- Two of these brackets stand on the left side of a robot's frame. They carry the overhanging load deck and hold the outer cover.
- Datum: x outward from the robot's centre plane, z above ground, y forward from the bracket's own middle plane.
- Frame wall: outer face x = 135, with an upright slot 20.2 × 2.48 mm centred at z = 290.
- Roof plate of the frame: out to x = 183, underside z = 310.0.
- Deck: underside z = 312.2, to be supported out to about x = 260.
- Cover: its flange's underside is at z = 291.8, with an M6 screw from above at x = 277, y = 15. Its skin's inner face is at x = 291.
- Load: 740 N down at x = 242, a quarter of 300 kg.
- Wet surroundings; 400 a year.

The deck needs a stiff upright web and the cover needs a level seat, so one laser-cut blank with one bend does both. It is S355, 2.28 mm thick, and is painted with the frame after welding, against the wet.

The web is 66 mm deep at the wall, from z 244 to 310, since the moment peaks there: 740 N × 107 mm = 79 N m, which is 48 MPa in the web alone. From x = 184 the lower edge rises outward as the moment falls.

The upper edge runs under the roof plate, then steps up by that plate's thickness and meets the deck as far as x = 263. A 20 mm tenon in the wall's slot sets the height for welding.

Beyond the deck's support the web drops, and a tab 20 mm wide is folded forward at the cover's level. It is 26 mm long and takes an M6 clinch nut, so the cover is screwed from above with one tool. The tip ends 4 mm inside the cover's skin.

The part in FreeCAD (millimetres):

```python
"""Left outrigger, drawn as the right one and mirrored: x runs to the robot's right here, so the part lies at negative x."""

import math

import FreeCAD as App
import Part
from FreeCAD import Vector

MEDIUM = 1.9
FRAME_T = 2.28
HEAVY = 2.66
SKIN_T = HEAVY
BEND_R = {MEDIUM: 2, FRAME_T: 2.5, HEAVY: 3}  # inside radius for each thickness
CLINCH_HOLE = {4: 5.4, 5: 6.4, 6: 8.7}
GAP = 0.3
DECK_Z = 317
DECK_T = 4.76
UNDER_DECK = DECK_Z - DECK_T
SKIN_TOP = 294.5
TUB_X = 135
TOP_X = 183
UNDER_TOP = UNDER_DECK - FRAME_T
MEMBER_Z = 244
CROSS_X = 263
TENON_W = 20
TENON_L = FRAME_T - GAP
RIB_TENON_Z = 290
TAB_X, TAB_W, TAB_L, TAB_SCREW = 277, 20, 26, 16


def bent(end, back, seat, foot, t):
    """The section of a bent sheet, in the upright plane x = 0: from its end along the seat, then down the back to its foot."""
    r = BEND_R[t]
    front, under = back + t, seat - t
    y, z = front + r, under - r  # centre of the bend

    def arc(start, radius, stop):
        middle = Vector(0, y - radius * math.sqrt(0.5), z + radius * math.sqrt(0.5))
        return Part.Arc(start, middle, stop).toShape()

    outside = [Vector(0, y, seat), Vector(0, back, z)]
    inside = [Vector(0, front, z), Vector(0, y, under)]
    edges = [
        Part.makeLine(Vector(0, end, seat), outside[0]),
        arc(outside[0], r + t, outside[1]),
        Part.makeLine(outside[1], Vector(0, back, foot)),
        Part.makeLine(Vector(0, back, foot), Vector(0, front, foot)),
        Part.makeLine(Vector(0, front, foot), inside[0]),
        arc(inside[0], r, inside[1]),
        Part.makeLine(inside[1], Vector(0, end, under)),
        Part.makeLine(Vector(0, end, under), Vector(0, end, seat)),
    ]
    return Part.Face(Part.Wire(edges))


def deck_rib(*tip):
    """A web outside the tub's right wall, let in under the top plate, from the corners of its outer end."""
    beside = TOP_X + 1
    corners = [(TUB_X, MEMBER_Z), (beside, MEMBER_Z), *tip, (beside, UNDER_DECK), (beside, UNDER_TOP), (TUB_X, UNDER_TOP)]
    points = [Vector(x, -FRAME_T / 2, z) for x, z in corners]
    web = Part.Face(Part.makePolygon(points + points[:1])).extrude(Vector(0, FRAME_T, 0))
    tenon = Part.makeBox(2 * TENON_L, FRAME_T, TENON_W, Vector(TUB_X - TENON_L, -FRAME_T / 2, RIB_TENON_Z - TENON_W / 2))
    return web.fuse(tenon)


def make_right_outrigger():
    """Carries the deck's overhang, and the cover on its tab.."""
    tip, seat, back = TAB_X + TAB_W / 2, SKIN_TOP - SKIN_T, -FRAME_T / 2
    relief = seat - FRAME_T - BEND_R[FRAME_T] - 2
    web = deck_rib((tip, relief - TAB_W), (tip, relief), (CROSS_X, relief), (CROSS_X, UNDER_DECK))
    tab = bent(back + TAB_L, back, seat, relief - 1, FRAME_T).extrude(Vector(TAB_W, 0, 0))
    tab.translate(Vector(TAB_X - TAB_W / 2, 0, 0))
    hole = Part.makeCylinder(CLINCH_HOLE[6] / 2, FRAME_T, Vector(TAB_X, back + TAB_SCREW, seat - FRAME_T))
    return web.fuse(tab).cut(hole).removeSplitter()


result = make_right_outrigger().mirror(Vector(0, 0, 0), Vector(1, 0, 0))
Part.show(result)
```
